A vacuum chamber's cover, a stainless disc 20 mm thick, needs a DN40 instrument port standing on its middle. Take the cover's top face and axis as datum. The cover has a 35 mm bore, opened to 38.1 for the upper 14 mm.

The port must take any ISO 3669 DN40 knife-edge flange: 70 diameter, six M6 on a 58.7 circle, knife at 41.9, over a 2 mm copper gasket. Two 19.05 mm tubes leave the cover at 47 to either side and lean outwards by 36°, so at the top face they come within 35.2 of the axis. The port sits directly on the cover, with no space beneath it for nuts. Service is 1e-9 mbar with baking at 150 °C. Twenty a year.

With the port flat on the cover, nothing can be reached behind it, so the six holes are tapped M6 through its 12.7 mm thickness. The standard 70 mm rim just passes the leaning tubes, by 0.5 mm, as its lower edge is bevelled by 0.5 mm and the tubes lean away from it.

The joint to the cover must be sealed on the vacuum side. A 38 mm spigot, 14 long, fills the cover's counterbore, and a 35 mm bore runs straight through both. The spigot's end then lies only 6 mm above the cover's underside, where a torch reaches the seam from below. Its 1.5 mm wall melts like a tube's, without heating the whole flange.

Flange and spigot are turned from one piece of 304L bar, so there is no further seam. The face carries the standard recess and knife, with two shallow grooves for leak testing.

The part in FreeCAD (millimetres):

```python
"""Centre flange. Z = 0 is its knife-edge face, 12.7 above the cover's top face; the spigot points down, and the leaning tubes stand toward +X and -X."""

import math
import FreeCAD as App
import Part
from FreeCAD import Vector

# CF40 flange
D, THICK, N, CIRCLE, BOLT, RECESS, KNIFE = 70, 12.7, 6, 58.7, 6, 48.3, 41.9
KNIFE_DEPTH, KNIFE_SLOPE, KNIFE_LAND, KNIFE_ROOT_R, RECESS_DEPTH = 0.65, 20, 0.2, 0.5, 1.2
LEAK_GROOVE_W, LEAK_GROOVE_DEPTH, EDGE = 2, 0.8, 0.5
REDUCER_BORE = 35
CENTRE_SPIGOT_D, CENTRE_SPIGOT_L = 38, 14


def polar(r, angle):
    return r * math.cos(math.radians(angle)), r * math.sin(math.radians(angle))


# Knife edge: its slope runs down to a rounded root at the recess wall
r, wall, tip = D / 2, RECESS / 2, KNIFE / 2
root = KNIFE_DEPTH + (wall - tip - KNIFE_LAND / 2) * math.tan(math.radians(KNIFE_SLOPE))
tangent = KNIFE_ROOT_R / math.tan(math.radians((90 - KNIFE_SLOPE) / 2))
dr, dz = polar(tangent, KNIFE_SLOPE)
wall_end = Vector(0, wall, tangent - root)
slope_end = Vector(0, wall - dr, dz - root)
dr, dz = polar(KNIFE_ROOT_R, -(90 + KNIFE_SLOPE) / 2)
root_mid = Vector(0, wall - KNIFE_ROOT_R + dr, tangent - root + dz)

# Half section of flange, spigot, bore and gasket recess, as (radius, z) points
points = [
    (wall, 0),
    (r - EDGE, 0),
    (r, -EDGE),
    (r, EDGE - THICK),
    (r - EDGE, -THICK),
    (CENTRE_SPIGOT_D / 2, -THICK),
    (CENTRE_SPIGOT_D / 2, -THICK - CENTRE_SPIGOT_L),
    (REDUCER_BORE / 2, -THICK - CENTRE_SPIGOT_L),
    (REDUCER_BORE / 2, -RECESS_DEPTH),
    (tip - KNIFE_LAND / 2, -RECESS_DEPTH),
    (tip - KNIFE_LAND / 2, -KNIFE_DEPTH),
    (tip + KNIFE_LAND / 2, -KNIFE_DEPTH),
]
outline = Part.makePolygon([wall_end] + [Vector(0, y, z) for y, z in points] + [slope_end])
root_arc = Part.Arc(slope_end, root_mid, wall_end).toShape()
section = Part.Face(Part.Wire(outline.Edges + [root_arc]))
body = section.revolve(Vector(0, 0, 0), Vector(0, 0, 1), 360)

# Leak-test grooves
groove_l = (D - RECESS) / 2 + 1
for s in (-1, 1):
    corner = Vector(-LEAK_GROOVE_W / 2, s * (D + RECESS) / 4 - groove_l / 2, -LEAK_GROOVE_DEPTH)
    body = body.cut(Part.makeBox(LEAK_GROOVE_W, groove_l, LEAK_GROOVE_DEPTH, corner))

# Bolt places; they straddle the Y axis, on which the leak-test grooves lie.
for k in range(N):
    x, y = polar(CIRCLE / 2, 90 + (k + 0.5) * 360 / N)
    body = body.cut(Part.makeCylinder(BOLT / 2, THICK, Vector(x, y, -THICK)))

result = body
Part.show(result)
```
